This part closes the top of an ROV's flooded, foam-filled deck and wraps the upper half of two 107.95 mm hull tubes, whose axes lie 380 mm apart. The datum is the vertical propeller's axis, in the plane of the hull axes. Straps round the hulls leave room from 317 mm ahead to 426 mm aft. The 152 mm propeller blows through the deck; a camera needs a central space 130 mm wide, back to 280 mm ahead, and 70 mm wide for its lead, back to 200 mm ahead. Other neighbours are a lozenge-shaped lifting plate, 66 long and 100 across, 144 mm aft; a cable block 116 wide, reaching 17 mm above the plane at the trailing edge; two 9.5 mm sleeves 141 ahead, 38 either side; and two M4 screws 104 ahead, 91 and 107 to starboard. The eye on the lifting plate is pulled with 1,800 N, leaning 28 degrees aft from upright, 131 mm above the deck; a 90 x 114 plate under the lifting plate brings this to the skin from below. 24 a year.

A shell about 740 mm long with double curves, 24 times a year, suits thermoforming. I use ABS with a 4.8 mm wall; the foam beneath keeps it from flexing.

Forming asks for draft and soft corners. The walls lean 3 degrees, the top edges are rounded at 16 mm, and 7 mm radii blend the deck into the hull wraps. The wraps leave 0.1 mm round the tubes for adhesive. The propeller's well is 160 mm across at the parting plane and opens upward with the draft, so it also releases from the form. The camera notch is 146 mm wide and, between its 55 mm corners, still 86 mm wide at 200 mm ahead, where only the lead passes. Toward the trailing edge the top falls about 25 mm in a gentle arc, which still clears the cable block.

Windows and holes are trimmed after forming. Round the lifting plate's window the plate below bears on about 5,900 mm², so the upward 1,590 N of the pull presses with 0.27 MPa on average. The 845 N that pulls aft, 136 mm above the skin's underside, tips the plate with 115 N m; with the foam holding up its aft edge, its front edge presses with about 1.2 MPa, far below the 40 MPa or so at which ABS yields.

The model, in CadQuery:

```python
"""Upper skin. x runs aft from a point 622 ahead of the vertical propeller's axis, y to starboard, z up from the plane of the hulls' axes."""

import math
import cadquery as cq


def sin(a):
    return math.sin(math.radians(a))


def cos(a):
    return math.cos(math.radians(a))


def tan(a):
    return math.tan(math.radians(a))


CLEAR = {3: 3.4, 4: 4.5, 5: 5.5, 6: 6.6}
GLUE = 0.1
SIDES = (-1, 1)  # port, starboard
HULL_D = 107.95
HULL_Y = 190
SKIN, SEAM = 4.8, 0.15  # the seam is the bond line between two formed halves
DECK_FRONT, DECK_REAR, DECK_TOP, DECK_EDGE, DECK_CORNER, DECK_SHOULDER, DECK_BLEND, DRAFT = 308, 1045, 58, 16, 26, 8, 7, 3
TAPER_X, TAIL_SAG = 850, 28
TAPER_R = ((DECK_REAR - TAPER_X) ** 2 + TAIL_SAG**2) / (2 * TAIL_SAG)
NOTCH_X, NOTCH_W, NOTCH_R = 428, 146, 55
POD_X, WELL_D = 622, 160
DECK_LOW = 20  # the deck's body runs on past the parting, for the forming tool
BLOCK = (62, 116, 34)
EYE_X = 766
EYE_HOLES = ((0, 38), (-21, 0), (0, -38), (21, 0))
EYE_EDGE = 12
DUCT_X = 481
DUCT_BOLT_Y = 38
TILT_X = 250
TILT_LEAN = 4
WORM_Y, WORM_Z = 99, 59.2
DRIVE_BOLT = (272, -12)


def deck_slab(inset):
    """The upper half of the deck between the hulls, inset from its outside; z = 0 is the plane of the hulls' axes."""
    top, front, rear = DECK_TOP - inset, DECK_FRONT + DECK_SHOULDER + inset, DECK_REAR - DECK_SHOULDER - inset
    low, flare = DECK_LOW, DECK_LOW * tan(DRAFT)
    x0, x1 = front - flare, rear + flare
    notch_x = NOTCH_X + inset - flare
    notch_y = NOTCH_W / 2 + inset - flare
    notch_r = NOTCH_R + inset - flare
    corner = DECK_CORNER - inset + flare
    slab = (
        cq.Workplane("XY", origin=(0, 0, -low))
        .moveTo(x0, HULL_Y)
        .lineTo(x0, notch_y + corner)
        .tangentArcPoint((corner, -corner))
        .lineTo(notch_x - notch_r, notch_y)
        .tangentArcPoint((notch_r, -notch_r))
        .lineTo(notch_x, notch_r - notch_y)
        .tangentArcPoint((-notch_r, -notch_r))
        .lineTo(x0 + corner, -notch_y)
        .tangentArcPoint((-corner, -corner))
        .lineTo(x0, -HULL_Y)
        .lineTo(x1, -HULL_Y)
        .lineTo(x1, HULL_Y)
        .close()
        .extrude(top + low, taper=DRAFT)
    )
    well = cq.Solid.makeCone(
        WELL_D / 2 + inset - flare,
        WELL_D / 2 + inset + top * tan(DRAFT),
        top + low,
        cq.Vector(POD_X, 0, -low),
        cq.Vector(0, 0, 1),
    )
    r = TAPER_R - inset
    taper = (
        cq.Workplane("XZ")
        .moveTo(TAPER_X, top)
        .threePointArc(
            (TAPER_X + r * sin(10), top - r * (1 - cos(10))),
            (TAPER_X + r * sin(20), top - r * (1 - cos(20))),
        )
        .lineTo(TAPER_X + r * sin(20), top + 5)
        .lineTo(TAPER_X, top + 5)
        .close()
        .extrude(HULL_Y + 5, both=True)
    )

    def rim(e):
        c = e.Center()
        return min(v.Z for v in e.Vertices()) > 5 and abs(c.y) < HULL_Y - 15 and abs(c.x - TAPER_X) > 1

    return slab.cut(cq.Workplane(obj=well)).cut(taper).edges().filter(rim).fillet(DECK_EDGE - inset)


def deck_body(inset, skirt=0, overrun=0):
    """The slab with its wraps round both hulls, blended into them."""
    radius = HULL_D / 2 + GLUE + SKIN - inset
    foot = radius + DECK_LOW * tan(DRAFT)
    wrap = (
        cq.Workplane("YZ", origin=(DECK_FRONT - overrun, HULL_Y, 0))
        .moveTo(-foot, -DECK_LOW)
        .lineTo(foot, -DECK_LOW)
        .lineTo(radius, 0)
        .threePointArc((0, radius), (-radius, 0))
        .close()
        .extrude(DECK_REAR - DECK_FRONT + 2 * overrun)
    )
    above = cq.Workplane("XY", origin=(0, 0, -skirt)).box(
        3 * DECK_REAR, 4 * HULL_Y, 2 * DECK_TOP, centered=(True, True, False)
    )

    def crease(e):
        return e.Center().z > 1 - skirt and all(
            HULL_Y - radius - 2 < abs(v.Y) < HULL_Y - 1 and DECK_FRONT + 1 < v.X < DECK_REAR - 1
            for v in e.Vertices()
        )

    return (
        deck_slab(inset)
        .union(wrap)
        .union(wrap.translate((0, -2 * HULL_Y, 0)))
        .intersect(above)
        .edges()
        .filter(crease)
        .fillet(DECK_BLEND + inset)
    )


DRIVE_BOLT_X = TILT_X + DRIVE_BOLT[0] * cos(TILT_LEAN) - (WORM_Z + DRIVE_BOLT[1]) * sin(TILT_LEAN)
DRIVE_FEET = [(DRIVE_BOLT_X, WORM_Y + side * 8) for side in SIDES]
DUCT_BOLTS = [(DUCT_X, side * DUCT_BOLT_Y) for side in SIDES]


def deck_holes(places, d, depth=SKIN):
    return cq.Workplane("XY", origin=(0, 0, DECK_TOP)).pushPoints(places).circle(d / 2).extrude(-(depth + 1))


SLEEVE_HOLE = 9.8


def eye_window():
    return (
        cq.Workplane("XY", origin=(EYE_X, 0, DECK_TOP))
        .polyline(EYE_HOLES)
        .close()
        .offset2D(EYE_EDGE + 0.3, "arc")
        .extrude(-TAIL_SAG)
    )


# window for the tether block
block_window = cq.Workplane("XY", origin=(DECK_REAR, 0, 0)).box(
    2 * DECK_EDGE + 2 * DECK_SHOULDER, BLOCK[1] + 2 * GLUE, BLOCK[2] + 2 * GLUE
)

result = (
    deck_body(0, -SEAM / 2)
    .cut(deck_body(SKIN, 10, 10))
    .cut(block_window)
    .cut(eye_window())
    .cut(deck_holes(DUCT_BOLTS, SLEEVE_HOLE))
    .cut(deck_holes(DRIVE_FEET, CLEAR[4]))
)
```
